The front of a camera housing has to hang between two curved side shells, and its window has to stay in when the sea isn't pressing on it. One part should do both.

Measure from the housing's axis and its front face. The face is 120 mm across, with six M4 threads, 9 mm deep, evenly spaced on a 110 mm circle, the first 30° from the top. The window lies flush in it, 100 mm across; keep at least 80 mm of view. Each shell has an inside radius of 152 mm about an axis 26 mm to its side and 139.9 mm below ours. It is 8 mm thick, with 4.5 mm holes at 41° and 50° above level, 7.5 mm ahead of the face.

When somebody lifts the vehicle by its stern, the bow mount sees 94 N vertically. The screws into this part will be undone often. Sea water to 60 m; one a year.

Everything to be joined lies in one plane, so a single plate will do: polypropylene 15 mm thick, milled in outline. It is lighter than water and doesn't corrode.

The middle is a ring, 126 mm outside with a 90 mm bore. It laps the window by 5 mm all round and leaves the view free. Its six screws sit on washers in 3.3 mm deep seats.

An arm 28 mm wide slopes down by 13° on each side to a foot cut to the shell's curve. With 47 N on each arm, about 70 mm out from the ring, the stress is 47 × 70 / 1,764 = 1.9 MPa, counted at the full depth of the three shallow flutes in its face. The corners beside the ring are blended at 14 mm.

Threads cut in polypropylene would soon wear, so each foot has two 5.6 mm holes for heat-set M4 inserts.

The model, in build123d:

```python
"""Yoke. Carries the housing's bow between the shells, and keeps the window in.
The housing's axis is z, which runs ahead from its front face at z = 0; x points up."""

from math import cos, hypot, radians, sin, tan
from build123d import *

PORT, STARBOARD = -1, 1
SIDES = (PORT, STARBOARD)
CLEAR = {2: 2.4, 3: 3.4, 4: 4.5, 5: 5.5, 6: 6.6}  # clearance holes
DRILL_POINT = 118
SHELL_R = 160
SHELL_T = 8
SHELL_INSIDE = SHELL_R - SHELL_T
SHELL_LOW = -24
SHELL_Y, SHELL_Z = 26, SHELL_R * sin(radians(-SHELL_LOW))
HOUSING_Z = 205
YOKE_D, YOKE_BORE, YOKE_T, YOKE_BLEND = 126, 90, 15, 14
ARM_W, ARM_SLOPE, PAD_DEPTH, PAD_ANGLES = 28, 13, 20, (37, 54)
FLUTES, FLUTE_PITCH, FLUTE_W, FLUTE_DEPTH, FLUTE_SPAN = 3, 8, 4, 1.5, (70, 104)  # between the ribs along each arm
YOKE_SCREWS = 6
YOKE_CIRCLE = 110
YOKE_SEAT_D = 9.6
YOKE_SEAT = 3.3
PAD_SCREWS = (41, 50)
PAD_INSERT_D = 5.6
PAD_HOLE_DEPTH = 10


def rod(d, z0, z1, mode=Mode.ADD):
    """A cylinder on the z axis of each current location."""
    with Locations((0, 0, (z0 + z1) / 2)):
        Cylinder(d / 2, abs(z1 - z0), mode=mode)


def bore(d, z0, z1):
    rod(d, z0, z1, Mode.SUBTRACT)


def rims(part, *where):
    """The circular edges round the z axis at each (diameter, z)."""
    circles = [e for e in part.edges().filter_by(GeomType.CIRCLE) if hypot(e.arc_center.X, e.arc_center.Y) < 0.01]
    return [e for e in circles for d, z in where if abs(2 * e.radius - d) < 0.01 and abs(e.arc_center.Z - z) < 0.01]


def point(d):
    """Height of a drill's point."""
    return d / 2 / tan(radians(DRILL_POINT / 2))


def drilled(d, depth):
    """A blind hole down from each current location, ending in the drill's point."""
    bore(d, -depth, 0)
    with Locations((0, 0, -depth - point(d) / 2)):
        Cone(0, d / 2, point(d), mode=Mode.SUBTRACT)


def facing(origin, z_dir, x_dir=None):
    return Plane(origin=origin, z_dir=z_dir, x_dir=x_dir).location


def on_yoke(side, angle, r):
    """A point round a shell's axis, in the yoke's plane."""
    return Vector(SHELL_Z - HOUSING_Z + r * sin(radians(angle)), side * (SHELL_Y + r * cos(radians(angle))), 0)


def pad_holes(angles):
    """The inserts' holes in the yoke's feet, each with its z outward."""
    return [facing(on_yoke(side, angle, SHELL_INSIDE) + Vector(0, 0, YOKE_T / 2), on_yoke(side, angle, 1) - on_yoke(side, angle, 0), (0, 0, 1)) for side in SIDES for angle in angles]


def yoke_outline(d, slope, pad):
    with BuildSketch() as outline:
        for side in SIDES:
            Rectangle(SHELL_Y + SHELL_R, ARM_W, rotation=side * (90 + slope), align=(Align.MIN, Align.CENTER))
            Polygon(*[tuple(on_yoke(side, angle, r))[:2] for angle, r in zip((*pad, *pad[::-1]), (SHELL_INSIDE - PAD_DEPTH,) * 2 + (SHELL_R,) * 2)][::side], align=None)
        with Locations((SHELL_Z - HOUSING_Z, 0)):
            SlotCenterToCenter(2 * SHELL_Y, 2 * SHELL_INSIDE, rotation=90, mode=Mode.INTERSECT)
        Circle(d / 2)
        fillet(outline.vertices().filter_by(lambda v: abs(hypot(v.X, v.Y) - d / 2) < 0.01 and abs(v.Y) > ARM_W), YOKE_BLEND)
    return outline.sketch


def flutes():
    """Where each flute in the yoke's arms starts and ends."""
    across = [(k - (FLUTES - 1) / 2) * FLUTE_PITCH for k in range(FLUTES)]
    return [[Vector(r, y).rotate(Axis.Z, side * (90 + ARM_SLOPE)) for r in FLUTE_SPAN] for side in SIDES for y in across]


outline = yoke_outline(YOKE_D, ARM_SLOPE, PAD_ANGLES)
with BuildPart() as part:
    extrude(outline, YOKE_T)
    bore(YOKE_BORE, 0, YOKE_T)
    chamfer(rims(part, (YOKE_BORE, YOKE_T)), 1.5)
    with BuildSketch(Plane.XY.offset(YOKE_T)):
        for start, end in flutes():
            SlotCenterPoint((start + end) / 2, end, FLUTE_W)
    extrude(amount=-FLUTE_DEPTH, mode=Mode.SUBTRACT)
    with PolarLocations(YOKE_CIRCLE / 2, YOKE_SCREWS, start_angle=30):
        bore(CLEAR[4], 0, YOKE_T)
        bore(YOKE_SEAT_D, YOKE_T - YOKE_SEAT, YOKE_T)
    with Locations(*pad_holes(PAD_SCREWS)):
        drilled(PAD_INSERT_D, PAD_HOLE_DEPTH)

result = part.part
```
